If a welding robot's control fails, its elbow must be stopped at both ends of its travel by one block on the upper arm, with 9 kN at motor stall and about 18 kN in a runaway, which may crush a buffer pad. Seen from the elbow axis with the arm upright, two bosses on the elbow, about 26 mm across where they strike and 112 mm out, must come to rest 12° ahead of straight down and 42° behind it; their ends pass 30 mm above the block's seat, the elbow's neck passes as low as 50 mm above it, and a barrel of 96.5 mm radius turns inside them. The seat has two M8 threads 115 mm from the axis, 10.8° and 19.2° behind straight down, each with a 12 mm hollow dowel standing 8 mm proud. Each boss meets a buffer pad of 42 x 22 x 14 mm on two M5 screws 20 mm apart; 300 blocks are needed a year.

Both bosses should meet their pads alike, so the block is a wedge whose two end faces stand at 30° to each other. Each boss comes in 12° off square, and slides a little outward on its pad. Each face is 22 mm wide, like its pad, from 107 to 129 mm out. The bosses touch only about 2.5 mm from the pads' inner edges, so how the pads bear a blow there is to be tested. Straight sides join them, and the inner one stays 104 mm from the axis, clear of the barrel.

The two pushes pass within 2 mm of the midpoint between the dowels. Each dowel therefore takes about half of a runaway's 18 kN, and 9 kN over 12 x 8 mm is 94 MPa; at stall it is 47 MPa. Mild steel S235 is ample.

The block is 48 mm high, so 18 mm of it stands above the ends of the bosses and catches them. The pads sit flush with its top, at least 2 mm below the neck. Counterbores 8.5 mm deep sink the M8 heads. It is milled from a block and blackened, with the M5 threads cut in a jig.

The model, in CadQuery:

```python
"""Elbow stop, drawn about the elbow axis, which is y; x points ahead and z up the arm. Its seat is at y = -122 and its top at y = -74."""

import math
import cadquery as cq

PITCH = {5: 0.8}
CLEARANCE = {8: 9}
COUNTERBORE = {8: 15}
STOP_DOWEL = {8: (8.5, 12, 16)}  # by screw: bore, outside and length of the hardened hollow dowel round it, which takes a stop's blow


def polar(radius, angle, centre=(0, 0)):
    return centre[0] + radius * math.cos(math.radians(angle)), centre[1] + radius * math.sin(math.radians(angle))


PAD, PAD_HOLES = (42, 22, 14), [(-10, 0), (10, 0)]  # length, width and thickness of a buffer pad, and its screw holes; it gives 5 before its screw heads are met
PAD_SCREW, PAD_SCREW_DEPTH = 5, 10  # size and depth of thread
STOP_HEIGHT = 48  # from the seat to the top
UPPER_FACE = -122
J3_STOP_X = -3
J3_STOP_R = 118
J3_STOP_SPLAY = 30
J3_PAD_PLACES = [
    cq.Plane(
        cq.Location((0, 0, 0), (0, 1, 0), turn)
        * cq.Location(cq.Plane((side * J3_STOP_X, UPPER_FACE + STOP_HEIGHT - PAD[0] / 2, -J3_STOP_R), (0, 1, 0), (side, 0, 0)))
    )
    for side, turn in ((1, 0), (-1, J3_STOP_SPLAY))
]
J3_STOP_SCREW, J3_STOP_GRIP = 8, 39.5  # size, and what lies under a head
J3_STOP_POINTS = [polar(115, 270 - J3_STOP_SPLAY / 2 + a) for a in (-4.2, 4.2)]


def elbow_stop_outline():
    corners = [spot.toWorldCoords((0, side * PAD[1] / 2)) for spot in J3_PAD_PLACES for side in (-1, 1)]
    return [(p.x, p.z) for p in corners]


def dowel_seat(d, depth):
    """A cutter for a reamed hole, from its mouth at the origin along y, with a lead-in chamfer and the drill's cone."""
    r, lead, point = d / 2, 0.3, 0.18 * d
    profile = [
        (0, 0),
        (r + lead, 0),
        (r, lead),
        (r, depth),
        (r - 0.1, depth),
        (r - 0.1, depth + 1.5),
        (0, depth + 1.5 + point),
    ]
    return cq.Workplane("XY").polyline(profile).close().revolve(360, (0, 0, 0), (0, 1, 0))


part = (
    cq.Workplane("XZ", origin=(0, UPPER_FACE, 0))
    .polyline(elbow_stop_outline())
    .close()
    .extrude(-STOP_HEIGHT)
)

# Stop screws, with their heads sunk into the top
part = (
    part.copyWorkplane(cq.Workplane("ZX", origin=(0, UPPER_FACE + STOP_HEIGHT, 0)))
    .pushPoints([(z, x) for x, z in J3_STOP_POINTS])
    .cboreHole(CLEARANCE[J3_STOP_SCREW], COUNTERBORE[J3_STOP_SCREW], STOP_HEIGHT - J3_STOP_GRIP)
)

# Hollow dowels round the stop screws, in the seat
_, outside, length = STOP_DOWEL[J3_STOP_SCREW]
seat = dowel_seat(outside, length / 2 + 0.5)
for x, z in J3_STOP_POINTS:
    part = part.cut(seat.translate((x, UPPER_FACE, z)))

# Tapped holes for the buffer pads
pitch = PITCH[PAD_SCREW]
for spot in J3_PAD_PLACES:
    part = (
        part.copyWorkplane(cq.Workplane(spot))
        .pushPoints(PAD_HOLES)
        .cboreHole(round(PAD_SCREW - pitch, 1), PAD_SCREW, PAD_SCREW_DEPTH, PAD_SCREW_DEPTH + 2 * pitch)
    )

result = part
```
